This is the visible front of the lowest drawer in a ward cart. Datum: the middle of its face, with x across, z up and depth measured rearward.
- The opening is 596 mm wide and 240 mm high, centred on the datum; gaps of 2 to 4 mm all round.
- The drawer's sheet end stands 24 mm behind the face and spans x ±284. M4 screws come through it from inside the drawer at x ±275, z ±95.
- A plastic pull sits at the datum. Its body, 104 x 42 mm with corners of at least 3 mm radius, reaches back to the drawer's end; its 108 x 46 mm rim, with corners of 5 mm radius, lies on the face and must hide the opening.
- The 150 N pull goes into the drawer's end, not into this part. Knees and beds knock against it.
- Coloured, wiped daily with alcohol, no fixings or weld marks on show.
- 2,000 a year.

The 24 mm between face and drawer calls for a hollow pan. I fold it from 1.21 mm DC01, stiff enough for knocks, with a 590 x 234 mm face that leaves 3 mm all round.

All four edges turn back 24 mm. The two sides turn in again by 27 mm, and these returns lie flat on the drawer's end. Each carries two M4 clinch nuts, so the screws come from inside and nothing shows. Notches and bend reliefs let the corners close to a 0.2 mm seam without welding or grinding.

The cut-out is 105 x 43 mm: half a millimetre clear of the pull's body at each side, and covered 1.5 mm by its rim along the straight edges. Its corners are rounded to 3 mm, which gives 1.3 mm of cover there and still clears the pull's body. The rounded rim would cover square corners by only 0.05 mm: a pull that sits half a millimetre to one side would leave them showing. The blank is punched on a turret, fitted with nuts, bent six times and powder coated with the threads masked.

The model, in CadQuery:

```python
"""Deep front."""

import cadquery as cq

T18 = 1.21
BEND_R = 1.2
CLINCH_HOLE = 5.4
FRONT_W = 590
HEIGHTS = {"Shallow": 76, "Medium": 155, "Deep": 234}
FRONT_D, FRONT_RETURN, FRONT_SEAM, FRONT_SCREW_X, FRONT_SCREW_IN = 24, 27, 0.2, 275, 22
CUTOUT_W = 105
CUTOUT_H = 43
CUTOUT_R = 3  # the pull's rounded rim wouldn't hide square corners


def channel(plane, width, depth, length, t, r=BEND_R, returns=0):
    """A folded U, centred on the plane with its back on the x axis; returns turn the ends of its legs inward."""
    tall = depth if returns else 2 * depth
    flat_w, flat_h = width - 2 * (r + t), tall - 2 * (r + t)
    middle = cq.Workplane(plane).center(0, tall / 2)
    hollow = middle.rect(flat_w, flat_h).offset2D(r).extrude(length / 2, both=True)
    mouth = (
        cq.Workplane(plane)
        .center(0, tall)
        .rect(width - 2 * returns, tall)
        .extrude(length / 2, both=True)
    )
    return (
        cq.Workplane(plane)
        .center(0, tall / 2)
        .rect(flat_w, flat_h)
        .offset2D(r + t)
        .extrude(length / 2, both=True)
        .cut(hollow)
        .cut(mouth)
    )


def front_screws(height):
    """Across and up from the middle of a front."""
    return [(x * FRONT_SCREW_X, z * (height / 2 - FRONT_SCREW_IN)) for x in (-1, 1) for z in (-1, 1)]


def make_front(height):
    """A folded pan with closed corners; the returns of its sides carry M4 clinch nuts."""
    edge = BEND_R + T18

    def pan(short):
        sides = channel("XY", FRONT_W, FRONT_D, height - 2 * short, T18, returns=FRONT_RETURN)
        return sides.union(channel("ZY", height, FRONT_D, FRONT_W - 2 * short, T18))

    # the flanges are wider than their bends
    bends = cq.Workplane("XY").box(2 * FRONT_W, 2 * (edge + T18 / 2), 2 * height)
    flanges = pan(T18 + FRONT_SEAM).cut(bends)

    holes = (
        cq.Workplane("XZ", origin=(0, FRONT_D, 0))
        .pushPoints(front_screws(height))
        .circle(CLINCH_HOLE / 2)
        .extrude(2 * T18)
    )
    return (
        flanges.union(pan(edge))
        .cut(cq.Workplane("XY").box(CUTOUT_W, FRONT_D, CUTOUT_H).edges("|Y").fillet(CUTOUT_R))
        .cut(holes)
    )


result = make_front(HEIGHTS["Deep"])
```
